Filler for the upper half of a drone's left inner wing. It must keep a 0.5 mm plastic skin from buckling at 0.7% compression. Datum: x outboard from the root, y aft from the flap's hinge line, z up from the plane where the wing's halves meet; mm.

- Skin inside: leading edge at y -360 (root) to -330 (x 2030); 40 to 37 high a third of the way back; 15.6 at y -22.
- Spar, 44 across, bonded in: y -210, z 9.5, full length.
- Sliding tubes: 38 across to x 316, at y -150, z 12 falling to 6; 24 across from x 1817, at y -125, z 5 rising to 12.
- Ribs with their plates, up to 13 thick, at about x 305, 675, 998, 1355 and 1833, reach forward to y -244.
- End ribs: x 0 to 3 and 2027 to 2030, forward to the leading edge. Their plates, x 3 to 13 and 2021 to 2027, reach forward to y -241.
- Servo: x 974 to 1019, y -105 to -51, up to z 14. To be changed, it slides 30 mm outboard and comes out through the lower skin.
- A 4 mm cable runs at y -35.
- Very light; 10 a year.

A thin skin wrinkles at about half the cube root of its stiffness times the core's two moduli. For plastic sheet on light XPS foam, 0.5 × (2,200 × 10 × 4)^(1/3) gives 22 MPa, or 1% strain. That covers the 0.7%, and at 28 kg/m³ the core's 15.3 litres weigh about 0.43 kg.

I rout it from a block, flat side first: that face gets the tubes' beds, the servo's pocket and the ribs' slots, and then lies down while the curved top is cut. The spar's bed fits closely for glue and leaves 8 to 5 mm of foam above it. The sliding tubes get 0.5 mm of play all round.

The ribs' slots are open to the rear and stop at y -250, so the nose runs through in one piece and holds the leading edge true. They are at least 11 mm wide, for a sturdy cutter. The core ends at y -41, clear of the cable, and the pocket is 14.8 mm high.

The part in CadQuery (millimetres):

```python
"""Left inner upper core."""

import cadquery as cq

SEAM = 0.09  # half the bond line between two shells
BOND = 0.12  # bond line round frames, ribs and blocks
PANEL_L = 2030
ROOT, TIP, HINGE_Z = (360, 40), (330, 37), 4  # root, tip: chord ahead of the hinge, height inside the skin
CREST, SHROUD, SHROUD_END, SHROUD_SLOPE = 0.33, (-22, 11.6), -6, 0.075
RIB_T = 3
SERVO_RIB_T = 6
FLAP_CHORD, FLAP_NOTCHES = 80, (-340, 340)  # notches: hinge lugs, from the middle
ROOT_X, INNER_DIHEDRAL, KNEE_DIHEDRAL, KNEE_GAP = 169, 1.1, 2.1, 1.7
# Tubes: diameter, start, end
MAIN_SPAR = (44, (0, -210, 9.5), (PANEL_L, -210, 9.5))  # its bias plies carry the torque between the joiner's yokes
OUTER_SPAR = (24, (-215, -125, 13), (PANEL_L + 60, -125, 4.5))
JOINER = (38, (-485, -150, 12), (485, -150, 12))
SERVO_SEAT = -14.3
SERVO_RIB_X = SERVO_SEAT - SERVO_RIB_T / 2
MID = PANEL_L / 2
JOINER_RIB_X = 300
STUB_RIB_X = PANEL_L - 200
YOKE_T = {"joiner yoke": 10, "stub yoke": 6}
# Ribs: x, thickness, thickness of the yoke beside the rib
RIBS = {
    "Joiner rib": (JOINER_RIB_X, RIB_T, YOKE_T["joiner yoke"]),
    "Inner rib A": (MID + FLAP_NOTCHES[0], RIB_T, 0),
    "Flap servo rib": (MID + SERVO_RIB_X, SERVO_RIB_T, 0),
    "Inner rib B": (MID + FLAP_NOTCHES[1], RIB_T, 0),
    "Stub rib": (STUB_RIB_X, RIB_T, YOKE_T["stub yoke"]),
}
CORE_SPAN, CORE_NOSE, CORE_REAR, CORE_R = (14, PANEL_L - 11), 2, -41, 10
RIB_RIM, RIB_SLOT, SERVO_POCKET = 12, 11, (MID - 10, -70, 130, 80, 8, 14.8)  # pocket: x, y, length, width, corner radius, height

# Frames of the wing's centre and of the outer panel, seen from the inner panel
CENTRE = cq.Location((ROOT_X, 0, 0), (0, 1, 0), -INNER_DIHEDRAL).inverse
OUTER_FRAME = cq.Location((PANEL_L + KNEE_GAP, 0, 0), (0, 1, 0), -KNEE_DIHEDRAL)


def point(place, at):
    return cq.Vector(*(place * cq.Location(at)).toTuple()[0])


def crossing(tube, x, seen=cq.Location()):
    """Where a tube passes the station x of a panel; seen: the tube's frame in the panel's."""
    _, start, end = tube
    a, b = point(seen, start), point(seen, end)
    return a + (b - a) * ((x - a.x) / (b.x - a.x))


def panel_sizes(x):
    return [a + (b - a) * x / PANEL_L for a, b in zip(ROOT, TIP)]


def shroud_height(y):
    return SHROUD[1] - (y - SHROUD[0]) * SHROUD_SLOPE


def section(x, out=0.0, end=SHROUD_END):
    """Upper half of the section at x, from the leading edge to y = end: nose, back and shroud."""
    ahead, high = panel_sizes(x)
    top, rear = high + out, HINGE_Z + out
    crest = CREST * (ahead + FLAP_CHORD) - ahead
    run, knee = SHROUD[0] - crest, SHROUD[0] - 0.3 * (SHROUD[0] - crest)
    return (
        cq.Workplane("YZ", origin=(x, 0, 0))
        .bezier([(-ahead - out, 0), (-ahead - out, 0.55 * top), (0.4 * crest - 0.6 * (ahead + out), top), (crest, top)])
        .bezier([(crest, top), (crest + 0.45 * run, top), (knee, rear + shroud_height(knee)), (SHROUD[0], rear + SHROUD[1])])
        .lineTo(end, rear + shroud_height(end))
        .lineTo(end + 3, 0)
        .close()
        .val()
    )


def rounded_block(x, y, length, width, r, height):
    return cq.Workplane(origin=(x, y, 0)).rect(length, width).extrude(height).edges("|Z").fillet(r)


def groove(tube, start_x, end_x, play, seen=cq.Location()):
    """A tube's bed, open downwards, with rounded ends."""
    start, end = [crossing(tube, x, seen) - cq.Vector(0, 0, SEAM) for x in (start_x, end_x)]
    radius = tube[0] / 2 + play
    profile = (
        cq.Workplane(cq.Plane(origin=start, xDir=(0, 0, -1), normal=(1, 0, 0)))
        .pushPoints([(20, 0)])
        .slot2D(40 + 2 * radius, 2 * radius)
        .val()
    )
    bed = cq.Solid.extrudeLinear(cq.Face.makeFromWires(profile), end - start)
    return cq.Workplane(obj=bed).faces("|X").edges().fillet(CORE_R)


nose = [(x, CORE_NOSE - panel_sizes(x)[0]) for x in CORE_SPAN]
core = (
    cq.Workplane("XY")
    .polyline([*nose, (nose[1][0], CORE_REAR), (nose[0][0], CORE_REAR)])
    .close()
    .extrude(50)
)

# Each rib's slot, which it shares with its yoke
# A rib inside the core ends just ahead of the spar, so that the core's nose runs through
front = MAIN_SPAR[1][1] - (MAIN_SPAR[0] + 0.2) / 2 - RIB_RIM - RIB_SLOT / 2
rear = CORE_REAR + RIB_SLOT
for x, thickness, yoke in RIBS.values():
    width = max(RIB_SLOT, thickness + yoke + 1)
    core = core.cut(
        rounded_block(x + yoke / 2, (front + rear) / 2, width, rear - front, RIB_SLOT / 2 - 0.1, 50)
    )

# The solid under the skin
body = cq.Solid.makeLoft([section(x, -BOND) for x in (0, PANEL_L)], True)
core = core.intersect(cq.Workplane(obj=body))

core = core.cut(rounded_block(*SERVO_POCKET))

# The panel's own spar is bonded in its bed; joiner and outer spar slide in.
before, beyond = -2 * CORE_R, PANEL_L + 2 * CORE_R
core = (
    core.cut(groove(MAIN_SPAR, before, beyond, BOND))
    .cut(groove(JOINER, before, JOINER[2][0] - ROOT_X + CORE_R, 0.5, CENTRE))
    .cut(groove(OUTER_SPAR, PANEL_L + OUTER_SPAR[1][0] - CORE_R, beyond, 0.5, OUTER_FRAME))
)

result = core
```
